Opposite the reducer at a robot's shoulder, the arm needs a second bearing point that also lets the cables through; the elbow needs the same. The part enters from outside through a 10.5 mm aluminium cheek, bored to 50.6 mm, and crosses a 1.5 mm gap into the arm. There it carries the lip of a 50 mm shaft seal and then a bearing of 50 mm bore, which starts 19 mm from the cheek's outer face and is 12 mm wide at the shoulder, 7 mm at the elbow. The cheek's bore and the bearing's seat do not line up exactly, and must not be forced together. A hard stop sends up to 9.8 kN through the bearing. The cables leave sideways across the cheek's outer face. With two in each robot, 2,000 are needed a year.

One sleeve serves both joints if it is long enough for the wider bearing: 19 + 12 = 31 mm. It is turned from C45, and the 50 mm journal is hardened and ground, because a seal lip runs on it.

The bore is 42 mm, which leaves a 4 mm wall and a wide way for cables. A blow of 9.8 kN at the bearing's middle, 25 mm from the flange, bends the tube with only 40 MPa.

The sleeve finds the axis in the bearing, with 0.3 mm of room all round in the cheek. Then its 70 mm flange is clamped to the cheek's face, and friction alone holds it in place. That is why there are so many screws: eleven M5 at 5.8 kN and a friction of 0.15 hold 9.6 kN, about as much as the blow. After a very hard stop the sleeve may have slipped, and is loosened and clamped again. The circle has room for twelve. The last place is left empty, so that no screw head stands where the cables cross the flange.

The part in CadQuery (millimetres):

```python
"""Support sleeve."""

import cadquery as cq

CLEARANCE = {3: 3.4, 4: 4.5, 5: 5.5, 6: 6.6, 8: 9, 10: 11, 12: 14}  # ISO 273 medium, but M12 has 14 instead of 13.5
JOURNAL = 0.008

SUPPORT_BEARING = (50, 65, 7)
SLEEVE_BORE, SLEEVE_LENGTH, SLEEVE_FLANGE, SLEEVE_CIRCLE = 42, 31, (70, 4), 60

flange = cq.Workplane("XY").circle(SLEEVE_FLANGE[0] / 2).extrude(SLEEVE_FLANGE[1]).faces("<Z or >Z").edges().chamfer(1)

journal = (
    cq.Workplane("XY")
    .circle((SUPPORT_BEARING[0] + JOURNAL) / 2)
    .extrude(-SLEEVE_LENGTH)
    .faces("<Z")
    .edges()
    .chamfer(1)
)

sleeve = (
    flange.union(journal)
    # bore
    .faces(">Z")
    .workplane(origin=(0, 0, 0))
    .hole(SLEEVE_BORE)
    .edges(cq.selectors.RadiusNthSelector(0))
    .chamfer(1)
    # screw holes
    .faces(">Z")
    .workplane(origin=(0, 0, 0))
    .polarArray(SLEEVE_CIRCLE / 2, 30, 300, 11)
    .hole(CLEARANCE[5], SLEEVE_FLANGE[1] + 0.5)
)

result = sleeve
```
